Two links per phase, one on each side, pull a vacuum contact shut and hold it there against a 2,400 N spring. That makes 12,000 links a year. Each one joins a stub on a bell crank to a pin on the sliding block that carries the spring. Both are hardened, 9.95 mm in diameter and 22.0 mm apart between centres. The stub stands 7 mm out of the crank's flat cheek, and the link runs beside that cheek. On the block's pin a roller follows outside the link and keeps it on. The crank's own hub passes beside the link and leaves 23 mm of room round the stub's centre. At each switching the link turns about 38° on the block's pin and 77° on the stub, in dry gas, and the joints can't be greased again.

Each link carries half the spring force, 1,200 N in tension. With 5 mm thickness and 18 mm width there are 4 mm of steel on each side of a 10 mm hole, or 40 mm² in all. The stress is 30 MPa, so strength doesn't settle the material.

Wear does. The pressure on the pins is 1,200 / (10 × 5) = 24 MPa, and nobody will grease them again. 42CrMo4 can be nitrided, which gives the holes a hard skin with little distortion. The holes are reamed before nitriding and honed after it, to run with 0.05 mm of play.

The outline is two round ends joined by straight flanks. It is simple to laser-cut, and its 9 mm end radius stays well inside the 23 mm round the stub. The 5 mm thickness leaves 2 mm of the stub for side play and its chamfer.

CAD program (CadQuery, mm):

```python
"""Stem link."""

from math import dist

import cadquery as cq

POLE_Z = 325
TERMINAL_X = 22
BRAID_T = 8
TERMINAL_T = BRAID_T + 2.5  # palm and conical washer
ROD_HEX_L = 14.5
COLLAR_T = ROD_HEX_L + 3
CONTACT_SPRING = (32.5, 6.5, 44, 51, 3)  # outside, wire, fitted, free, active coils; 2,400 N closed
TRUNNION_L = 20
TRUNNION_X = TERMINAL_X + TERMINAL_T + COLLAR_T + CONTACT_SPRING[2] + TRUNNION_L / 2
PIN_D = 10
BELL_PIVOT = (72, 358)
BELL_STUB = (10, -32)
STEM_LINK_W = 18
STEM_LINK_T = 5
STUB_PIN, TRUNNION_PIN = (BELL_PIVOT[0] + BELL_STUB[0], BELL_PIVOT[1] + BELL_STUB[1]), (TRUNNION_X, POLE_Z)

length = dist(STUB_PIN, TRUNNION_PIN)
width = STEM_LINK_W
t = STEM_LINK_T
hole = PIN_D

link = (
    cq.Workplane("XY")
    .center(length / 2, 0)
    .slot2D(length + width, width)
    .extrude(t)
    .faces(">Z")
    .workplane(origin=(0, 0, 0))
    .pushPoints([(0, 0), (length, 0)])
    .hole(hole)
)

result = link
```
